The lower half of a toy quadcopter's slide-in battery case holds a 20 × 35 × 7.5 mm pouch cell from y = −16 to 19, and a 0.8 mm charger board with its underside at z = 12.6 and 1.3 mm holes at x ±8, y 28.4 (z from the ground, y from the craft's centre). It slides toward −y between guides 23.0 mm apart, on rails at z = 5.57, up to stops at y = −17.5, where a catch 6 mm wide and 0.8 high enters its floor from y = 21 to 24.1; behind the body's seam (y = 31 in the middle, 27.7 at the sides) it continues the body's outline to y = 36.9, with its underside at z = 4.4. A lid closes it for good at z = 11, a micro-USB shell of 7.5 × 2.5 mm faces aft at z = 11.3, the charger gets warm, and a child pulls it out by hand; 200,000 a year.

Sliding room sets the width: 22.6 mm outside leaves 0.2 mm a side, and 0.9 mm walls leave 0.4 mm beside the cell. The front corners are chamfered 1.5 mm so that a child finds the guides.

The catch enters a pocket 0.95 mm deep. It is hooded over inside, so nothing can reach the cell through it, and it lies behind the cell, where there is height for it. Two posts carry the charger board and their pegs locate it. Five slots under the charger let out heat, and three low ribs under the tail give the fingers a grip.

The case must never be opened by a child, so the rim is made for ultrasonic welding. A tongue 0.4 mm high locates the lid, and a ridge 0.3 mm high melts into it. ABS welds well to itself. The USB window is open at the rim, so the mould pulls straight.

CAD program (CadQuery, mm):

```python
"""Battery tray."""

import math
import cadquery as cq

WALL, SHELL = 0.9, 0.92  # the small mouldings, and the body's two halves
DRAFT = 0.7  # degrees
LEAN = math.tan(math.radians(DRAFT))
BELLY_Z = 4.4
CHINE_Z = 6.2
PARTING_Z = 11
ABOVE_Z = 26  # clear of the spine
BODY_PLAN = [(0, -32.2), (7.1, -31.5), (12.2, -26.1), (13.15, -21), (13.4, 5), (14.8, 21), (14.8, 25), (14.2, 31), (9, 36.2), (0, 36.9)]
BELLY_PLAN = [(0, -27.5), (6, -27), (10.6, -23.5), (11.7, -20), (11.8, 5), (13, 21), (13, 25), (12.4, 30.2), (8.2, 34.5), (0, 35.1)]
BODY_CORNER = 1.5
TAIL_SEAM = [(0, 31), (8.4, 30.2), (9.2, 30.4), (13.5, 27.9), (15.3, 27.6), (15.3, 40), (0, 41)]
SEAM_GAP = 0.07  # each side
GROOVE_DEPTH = 0.25
BOARD_T = 0.8
CELL_SIZE = (20, 35, 7.5)
CELL_FRONT_Y = -16
CELL_SWELL = 0.6
RAIL_H = 0.25
PACK_HALF, PACK_FRONT_Y = CELL_SIZE[0] / 2 + 0.4 + WALL, CELL_FRONT_Y - 0.5 - WALL
PACK_NOSE = 1.5  # the chamfer on its front corners
PACK_SLEEVE = [(0, PACK_FRONT_Y - 0.1), (PACK_HALF - PACK_NOSE, PACK_FRONT_Y), (PACK_HALF, PACK_FRONT_Y + PACK_NOSE), (PACK_HALF, 32.9), (PACK_HALF - 2.5, 34.3), (0, 34.4)]  # it ends inside the tail
WELD_STEP, WELD_TONGUE, WELD_PLAY = 0.5, 0.4, 0.05  # the tray's tongue, which locates the lid: in from the outside, high, play
WELD_RIDGE, WELD_RIDGE_H = 0.4, 0.3  # the energy director on the tray's rim: wide at its foot, high
PACK_Z = BELLY_Z + SHELL + RAIL_H + 0.05
CELL_Z = PACK_Z + WALL
PACK_TOP_Z = CELL_Z + CELL_SIZE[2] + CELL_SWELL + WALL
LATCH_Y = 21
CATCH_W, CATCH_H, CATCH_LAND, CATCH_HOLD, CATCH_LEAD = 6, 0.8, 0.4, 50, 22  # the last two in degrees: the face that holds, and the lead-in
TRAY_VENTS = [(x, 27.4) for x in (-5, -2.5, 0, 2.5, 5)]
PACK_VENT_SIZE = (1, 4.4)
SOLDER_ROOM = 1.2  # between the pack board and the lid
PACK_BOARD_TOP_Z = PACK_TOP_Z - WALL - SOLDER_ROOM
PACK_PEG_AT, PACK_PEG_D, PACK_POST_R = (8, 28.4), 1.2, 1.05
USB_Z, USB_WINDOW = PACK_BOARD_TOP_Z - BOARD_T - 1.3, (8.6, 3.4)  # micro-USB B receptacle, shell 7.5 x 2.5


def both_sides(points):
    return [(side * x, y) for x, y in points for side in (1, -1)]


def moved_in(half, by):
    """A half outline with every side moved inward."""
    ring = [cq.Vector(x, y) for x, y in [(-half[1][0], half[1][1]), *half, (-half[-2][0], half[-2][1])]]
    normals = [cq.Vector(a.y - b.y, b.x - a.x).normalized() for a, b in zip(ring, ring[1:])]
    return [(p + (m + n) * (by / (1 + m.dot(n)))).toTuple()[:2] for p, m, n in zip(ring[1:], normals, normals[1:])]


def plan(half, z, inset=0.0, corner=0.0):
    """A symmetric outline at height z: an arc across each end, straight sides, and all corners rounded."""
    front, *right, rear = moved_in(half, inset)
    left = [(-x, y) for x, y in right]
    outline = (
        cq.Workplane("XY", origin=(0, 0, z))
        .moveTo(*left[0])
        .threePointArc(front, right[0])
        .polyline(right[1:], includeCurrent=True)
        .threePointArc(rear, left[-1])
        .polyline(left[-2:0:-1], includeCurrent=True)
        .close()
        .val()
    )
    return outline.fillet2D(corner, outline.Vertices()) if corner else outline


def drafted(half, z0, z1, inset=0.0, corner=0.0, lean=LEAN):
    """A prism on an outline that narrows from z0 to z1."""
    return cq.Solid.makeLoft([plan(half, z0, inset, corner), plan(half, z1, inset + lean * abs(z1 - z0), corner)], True)


def lower_skin(inset):
    """The body below the parting"""
    levels = [(BODY_PLAN, PARTING_Z + inset, inset), (BODY_PLAN, CHINE_Z + 0.8 * inset, inset + 0.12), (BELLY_PLAN, BELLY_Z + inset, 0.45 * inset)]
    return cq.Solid.makeLoft([plan(*level, BODY_CORNER) for level in levels], True)


def behind_seam(inset):
    """All behind the tail's seam, below the parting."""
    return drafted(TAIL_SEAM, PARTING_Z + 1, PARTING_Z - (ABOVE_Z - PARTING_Z), inset)


def pack_skin(inset):
    """The lower half of the battery case: the sleeve that goes into the body, and the body's tail."""
    levels = [(PARTING_Z + inset, inset), (PACK_Z + 0.6 + 0.6 * inset, inset + 0.06), (PACK_Z + inset, 0.66 + 0.6 * inset)]
    return (
        cq.Workplane(lower_skin(inset * SHELL / WALL))
        .intersect(behind_seam(SEAM_GAP + inset * SHELL / WALL))
        .union(cq.Solid.makeLoft([plan(PACK_SLEEVE, z, by) for z, by in levels], True))
    )


def pack_rim(high, inset, lean=LEAN):
    """A low prism on the battery case's outline at the parting."""
    return (
        cq.Workplane(drafted(BODY_PLAN, PARTING_Z, PARTING_Z + high, inset, BODY_CORNER, lean))
        .intersect(drafted(TAIL_SEAM, PARTING_Z, PARTING_Z + high, SEAM_GAP + inset, lean=lean))
        .union(drafted(PACK_SLEEVE, PARTING_Z, PARTING_Z + high, inset, lean=lean))
    )


def block(x, y, z0, z1, wide, long):
    """A rib or a window of that size at its tip z1, which grows toward its root z0."""
    more = 2 * LEAN * abs(z1 - z0)
    return (
        cq.Workplane("XY", origin=(x, y, z0))
        .rect(wide + more, long + more)
        .workplane(offset=z1 - z0)
        .rect(wide, long)
        .loft(ruled=True)
    )


def pin(x, y, z0, z1, radius):
    """A boss with that radius at its tip z1, which grows toward its root z0."""
    return cq.Solid.makeCone(radius + LEAN * (z1 - z0), radius, z1 - z0, cq.Vector(x, y, z0))


def catch_profile():
    """y and z round the latch's catch. The face that holds meets the edge of the pack's pocket at LATCH_Y."""
    floor, top = BELLY_Z + SHELL - 0.1, PACK_Z + CATCH_H
    hold, lead = (math.tan(math.radians(angle)) for angle in (CATCH_HOLD, CATCH_LEAD))
    crest = LATCH_Y + CATCH_H / hold
    return [(LATCH_Y - (PACK_Z - floor) / hold, floor), (crest + CATCH_LAND + (top - floor) / lead, floor), (crest + CATCH_LAND, top), (crest, top)]


def latch_tip_y():
    return catch_profile()[1][0] + 0.1


def latch_pocket(wall):
    """Blind, and behind the cell. With a wall: the hood over it, inside the tray."""
    long = latch_tip_y() - LATCH_Y - 0.8
    return block(0, LATCH_Y + long / 2, PACK_Z + wall / 2, PACK_Z + CATCH_H + 0.15 + wall, CATCH_W + 1 + 2 * wall, long + 2 * wall)


# the energy director, as moulded: the ultrasonic horn melts it into the lid's rim
flank = (WELD_RIDGE - 0.06) / 2 / WELD_RIDGE_H
ridge = pack_rim(WELD_RIDGE_H, 0.03, flank).cut(pack_rim(WELD_RIDGE_H, 0.03 + WELD_RIDGE, -flank))

usb_window = block(0, BODY_PLAN[-1][1] - 0.9, PARTING_Z + 1, USB_Z - USB_WINDOW[1] / 2, USB_WINDOW[0], 3)
tray = (
    pack_skin(0)
    .union(pack_rim(WELD_TONGUE, WELD_STEP))
    .cut(pack_skin(WALL))
    .union(ridge)
    .cut(usb_window)
)

for x, y in both_sides([PACK_PEG_AT]):  # posts carry the pack board; their pegs locate it
    tray = tray.union(pin(x, y, CELL_Z - 0.3, PACK_BOARD_TOP_Z - BOARD_T, PACK_POST_R))
    tray = tray.union(pin(x, y, PACK_BOARD_TOP_Z - BOARD_T, PACK_TOP_Z - WALL - WELD_PLAY, PACK_PEG_D / 2 - 0.03))

tray = tray.union(latch_pocket(WALL)).cut(latch_pocket(0))

vents = (
    cq.Workplane("XY", origin=(0, 0, PACK_Z))
    .pushPoints(TRAY_VENTS)
    .slot2D(PACK_VENT_SIZE[1], PACK_VENT_SIZE[0], 90)
    .extrude(WALL + 0.1)
)
tray = tray.cut(vents)

# thumb grip
grip = (
    cq.Workplane("XY", origin=(0, 0, BELLY_Z))
    .pushPoints([(0, TAIL_SEAM[0][1] + k) for k in (0.9, 2.1, 3.3)])
    .box(10, 0.6, 2 * GROOVE_DEPTH)
)
tray = tray.union(grip)

result = tray
```
